In a wire stripper's clamp, a sliding jaw presses the insulated wire against this fixed one. Take x from the tool's pivot (head toward −x), z from the handles' middle plane, and depth from the seam between the body halves.

The jaw mounts on a cast wall 4.5 mm deep, which ends at x = −50 and is 15 mm high there, both at the seam; with depth its end and top fall back 2° for draft. M3 screws enter the wall at x/z −46.3/9.5 and −41.6/1.9. A guide plate lies over the jaw at depth 7.3. The sliding jaw shuts to x = −54.1, and its bar passes below z = −1.2.

Wires cross along the depth, the thinnest at z 16.6 and the thickest, 5.5 mm over the insulation, at z 2. Their centres should lie near x = −54.5. The squeeze is 120 N, or 630 N if the tool stalls, and the wire is pulled toward the seam with 60 N. Quantity: 50,000 a year.

The squeeze should go into the wall's end and not into two M3 screws, so the jaw is a corner piece. A 2.8 mm plate lies on the wall, and a lip wraps round the wall's end and top. The screw holes are 3.4 mm, which lets the jaw be pushed home before tightening. They also let it sit 0.2 mm too low, while it has only 0.1 mm over the sliding jaw's bar, and nothing sets its height. So lay a 0.1 mm shim on the bar, and hold the jaw down on it and against the wall's end while the screws are tightened. Then draw the shim out through the open jaws, which leaves the bar its 0.1 mm.

The lip also lengthens the gripping face to 7.1 mm along the wire. Three teeth, 0.4 mm deep at 1 mm pitch, have their upright walls facing away from the seam, against the pull.

The face leans back 2.5°. At the thickest wire that is 0.7 mm, which brings the wire's centre nearer the wanted line.

Teeth and corner would be slow to mill, so the piece is metal injection moulded in 42CrMo4, with a slide forming the teeth, and then hardened.

The model, in CadQuery:

```python
"""Fixed jaw. A corner piece that caps the clamp half's wall and bears on its end. x counts from the pivot, y is the height from the handles' middle plane, and z is the depth from the seam outward."""

import math
import cadquery as cq

CORE_DRAFT = 2
WALL = 4.5
HEAD_TOP = 18
WINDOW = (-64.6, -50)
SCREWS = [(-46.3, 9.5), (-41.6, 1.9)]  # x and y
SETTING_HOLE = 3.4  # the jaw is pushed against the wall's end before the screws are tightened
FIXED_T = 2.8
WALL_LEAN = WALL * math.tan(math.radians(CORE_DRAFT))
JAW_LINE = -53.1
FIXED_END = -38.8
JAW_LEAN = 2.5  # the face falls back toward the thick wires, which brings their centres nearer x = -54.5
BAR_TOP = -1.2
BAR_PLAY = 0.1
FIXED_BOTTOM = BAR_TOP + BAR_PLAY
JAW_WALL = 2.7
CAP_END = 0.2
TEETH, TEETH_START, TOOTH_PITCH, TOOTH_DEPTH, TOOTH_LAND = 3, 1.7, 1, 0.4, 0.25


def polar(radius, degrees):
    return radius * math.cos(math.radians(degrees)), radius * math.sin(math.radians(degrees))


inner_x, inner_y = WINDOW[1] + WALL_LEAN, HEAD_TOP - JAW_WALL

plate = (
    cq.Workplane("XY")
    .workplane(offset=WALL)
    .polyline([(JAW_LINE - 1, FIXED_BOTTOM), (FIXED_END, FIXED_BOTTOM), (FIXED_END, HEAD_TOP), (JAW_LINE - 1, HEAD_TOP)])
    .close()
    .extrude(FIXED_T)
    .edges("|Z and >X")
    .fillet(0.6)
    .pushPoints(SCREWS)
    .circle(SETTING_HOLE / 2)
    .cutThruAll()
)

corner = (
    cq.Workplane("XY")
    .workplane(offset=WALL)
    .moveTo(JAW_LINE - 1, FIXED_BOTTOM)
    .lineTo(inner_x, FIXED_BOTTOM)
    .lineTo(inner_x, inner_y - 0.4)
    .tangentArcPoint((0.4, 0.4))
    .lineTo(FIXED_END, inner_y)
    .lineTo(FIXED_END, HEAD_TOP - 0.6)
    .tangentArcPoint((-0.6, 0.6))
    .lineTo(JAW_LINE - 1, HEAD_TOP)
    .close()
    .extrude(CAP_END - WALL, taper=CORE_DRAFT)
)

# The leaning jaw face with the gaps between its teeth; their upright walls face away from the seam.
face_line = [(0, -1)]
for i in range(TEETH):
    z = TEETH_START + i * TOOTH_PITCH
    face_line += [(0, z), (TOOTH_DEPTH, z), (0, z + TOOTH_PITCH - TOOTH_LAND)]
face_line.append((0, WALL + FIXED_T + 1))

jaw_plane = cq.Plane(
    origin=(JAW_LINE, HEAD_TOP, 0),
    xDir=(*polar(1, JAW_LEAN), 0),
    normal=(*polar(1, JAW_LEAN - 90), 0),
)
jaw_cut = (
    cq.Workplane(jaw_plane)
    .polyline([(-3, -1), *face_line, (-3, WALL + FIXED_T + 1)])
    .close()
    .extrude(2 * HEAD_TOP, both=True)
)

result = plate.union(corner).cut(jaw_cut)
```
